A crossed-roller bearing carries the tool flange of a robot. Its outer ring, 41 mm across, sits in a steel case against a shoulder, and something must hold it there from behind.

From the mounting face of the ring that closes the case, the bearing begins 10 mm ahead, give or take the tolerances of case and bearing. The case's bore is 41 mm all the way. Through the middle turns a thin reducer cup, 35.6 mm across, which flexes slightly as it runs and must not be touched. The closing ring has a 38.5 mm opening, its edge broken by 0.3 mm, and, in its face, eight 6.5 mm screw pockets on a 44 mm circle.

Tilting loads from the tool reach 51 N m at the worst, which lifts one side of the bearing with about 2.5 kN. The outer ring must have no play, yet too much clamping would stiffen the bearing. The space is greased. 1,000 robots a year, one in each.

A plain sleeve between closing ring and bearing does this job. It is nominally 10 mm long and is faced to suit each case, so that it just nips the outer ring. That takes up the tolerances of case and bearing without forcing the rollers.

The outside is 40.96 mm, which slides into the 41 mm bore. The bore is 38.5 mm, the same as the opening in the closing ring. It leaves the flexing cup about 1.45 mm all round. The screw pockets cut under the sleeve's foot, but about 70 % of its round still stands on the closing ring.

That makes the wall only 1.2 mm. Its section is about 150 mm², so 2.5 kN gives 17 MPa. At the foot, the broken edges of sleeve and closing ring leave a face about 0.7 mm wide, and the pockets leave about 64 mm² of it. That makes about 80 MPa if half the ring carries the load. Steel C45 takes this with ease and hardly shortens, which keeps the bearing free of play.

It is turned from tube, which wastes little metal, and faced at both ends. Edges are broken by only 0.2 mm, to keep the thin faces wide.

The part in OpenSCAD (millimetres):

```openscad
// Thrust sleeve. Its foot stands on the closing ring's mounting face at z = 57, and the bearing begins at z = 67.

$fn = 192;

FIT = 0.04;  // clearance of a pilot or a slip fit, taken off the shaft

CASE_FOOT = 57;
CUP_ROOM = 38.5;
OUTPUT_D = 41;
OUTPUT_BACK = 67;
EDGE = 0.2;

// A turned ring, with every edge chamfered.
module turned_ring(outside, inside, start, end, edge) {
    r_out = outside / 2;
    r_in = inside / 2;
    rotate_extrude()
        polygon([
            [r_out - edge, start],
            [r_out, start + edge],
            [r_out, end - edge],
            [r_out - edge, end],
            [r_in + edge, end],
            [r_in, end - edge],
            [r_in, start + edge],
            [r_in + edge, start]
        ]);
}

turned_ring(OUTPUT_D - FIT, CUP_ROOM, CASE_FOOT, OUTPUT_BACK, EDGE);  // faced to suit, so that it nips the outer ring
```
